- The pull rod of a spring-driven air piston. Two fingers draw it out 26 mm to cock a dart blaster, and it shoots back with the piston.
- Datum: outer face of the cylinder's end cap, on the cylinder's axis.
- End cap: 4 thick. Its outer 2 mm has a cross of slots 2.6 wide and 8.5 across, and a 5.4 mm hole in the middle; the spring's seat is behind.
- Piston: its seat is 44 mm inside the datum, a socket 6.7 in diameter and 2 deep. A 2.2 x 9.5 tapping screw comes through 2 mm of piston.
- Launch spring round the rod: 11.5 inside.
- Spring load when cocked: 23 N.
- A deck edge passes close by, so the handle must stay within 4° of its set direction. Handle room: 24 wide, up to 27 from the datum.
- The cap is slipped on from the piston end. Yearly need: one.

The rod must slide freely but not turn, so it has four ribs, 6.5 mm across and 2.2 mm thick, that run in the cap's slots. With 0.2 mm of play a side, the ribs' corners touch after about 3.8° each way, just inside the 4° allowed.

It is a single nylon print with the T-handle, so there is no joint between handle and rod. The ribs' section is about 23 mm², so 23 N gives only 1 MPa.

The last 11 mm is filled out to a 5 mm core for the piston's screw, which bites 7.5 mm deep. The core still passes the cap's 5.4 mm hole in assembly.

The handle is 8 mm thick and 21 mm long with rounded ends, and thickens to 9.6 mm where the rod joins. Its axis lies 20 mm from the cap, which leaves 16 mm for the fingers.

The part in CadQuery (millimetres):

```python
"""Plunger. The origin is on the cylinder's axis, 23 mm inside the outer face of the end cap; +X points to the piston."""

import math

import cadquery as cq

TAP_PILOT = 1.7
GRIP_TOP = 23
ROD_D, ROD_RIB, ROD_END, HANDLE_X, HANDLE_D, HANDLE_L = 6.5, 2.2, GRIP_TOP - 2, -43, 8, 21
ROD_CORE = 5


def ribbed(x, d, rib, length):
    """A cross-shaped rod along +X, its ribs rounded to the diameter d."""
    r, w = d / 2, rib / 2
    h = math.sqrt(r**2 - w**2)
    flat = (
        cq.Workplane("YZ", origin=(x, 0, 0))
        .moveTo(-h, -w)
        .lineTo(h, -w)
        .threePointArc((r, 0), (h, w))
        .lineTo(-h, w)
        .threePointArc((-r, 0), (-h, -w))
        .close()
        .extrude(length)
    )
    return flat.union(flat.rotate((0, 0, 0), (1, 0, 0), 90))


handle = (
    cq.Workplane("XZ", origin=(HANDLE_X, 0, 0))
    .cylinder(HANDLE_L, HANDLE_D / 2)
    .edges("%CIRCLE")
    .fillet(1.2)
)
collar = cq.Workplane("XZ", origin=(HANDLE_X, 0, 0)).cylinder(7, (HANDLE_D + 1.6) / 2)

# boss for the piston's screw
boss = cq.Workplane("YZ", origin=(ROD_END - 11, 0, 0)).circle(ROD_CORE / 2).extrude(11)

plunger = (
    handle.union(collar)
    .union(ribbed(HANDLE_X, ROD_D, ROD_RIB, ROD_END - HANDLE_X))
    .union(boss)
    .faces(">X")
    .edges()
    .chamfer(0.4)
)
plunger = plunger.faces(">X").workplane(origin=(ROD_END, 0, 0)).hole(TAP_PILOT, 9)

result = plunger
```
